Two M5 screws, 38.1 mm apart, clamp the load end of a 600 V breaker to an earthed steel bar, and this part fills the 3 mm between them and keeps live metal from the bar. From the midpoint between the screws, the bar reaches 10.5 mm toward the line end and 26.5 mm toward the load end, and the breaker's back, 114.3 mm wide, ends 15.5 mm toward the load end. Three live bolt heads, 10 mm across, face the bar from 8.5 mm inside the breaker's open back, 1.5 mm toward the line end, at the middle and 38.1 mm either side; they need 8 mm or more through air to the steel, parts nearby reach about 110 °C, and 1,500 are needed a year.

The part has to insulate, stay stiff under two screws and stand the heat. GPO-3 glass polyester laminate does all three, and a flat 3 mm piece needs only laser cutting, then sanding to take the conductive char off its edges.

It measures 32.5 × 118.3 mm. One long edge is flush with the bar's edge toward the line end. The other runs 6.5 mm past the breaker's end, and the pad stands 2 mm out on each side of the breaker, so the case never rests on the bar.

The critical path runs from a bolt head round the flush edge to the bar: 4 mm sideways and 8.5 + 3 mm down, or 12 mm in a straight line, against the 8 mm asked. Two 5.5 mm holes pass the M5 screws, and the corners are rounded to 1 mm.

The model, in build123d:

```python
"""Pad. The origin is on the bar's face, 8 mm toward the load end from the midpoint between the screws.

x runs toward the load end, z from the bar to the breaker.
"""

from build123d import *

CUT = Mode.SUBTRACT
LENGTH = 490
BREAKER_X = 86
CASE_W = 114.3
PITCH = 38.1
BETWEEN = (PITCH / 2, -PITCH / 2)
MOUNT_XS = (15, 238.5)
SUPPORT_X, SUPPORT_W, PAD = 332.5, 37, 3


def block(xs, ys, z0, z1, mode=Mode.ADD, taper=0, r=0):
    """A rectangle at z0, drawn to z1."""
    with BuildSketch(Plane.XY.offset(z0)) as plan:
        with Locations((sum(xs) / 2, sum(ys) / 2)):
            Rectangle(abs(xs[1] - xs[0]), abs(ys[1] - ys[0]))
        if r:
            fillet(plan.vertices(), r)
    extrude(plan.sketch, z1 - z0, taper=taper, mode=mode)


def span(middle, size):
    return middle - size / 2, middle + size / 2


def rounds(points, d, z0, z1, mode=Mode.ADD, taper=0, plane=Plane.XY):
    """Circles at z0 above a plane, drawn to z1."""
    with BuildSketch(plane.offset(z0)) as plan:
        with Locations(*points):
            Circle(d / 2)
    extrude(plan.sketch, z1 - z0, taper=taper, mode=mode)


def holes(points, d, plane=Plane.XY):
    rounds(points, d, -LENGTH, LENGTH, CUT, plane=plane)


def grid(xs, ys):
    return [(x, y) for x in xs for y in ys]


with BuildPart() as pad:
    block((-SUPPORT_W / 2, 14), span(0, CASE_W + 4), 0, PAD, r=1)
    holes(grid([BREAKER_X + MOUNT_XS[1] - SUPPORT_X], BETWEEN), 5.5)

result = pad.part
```
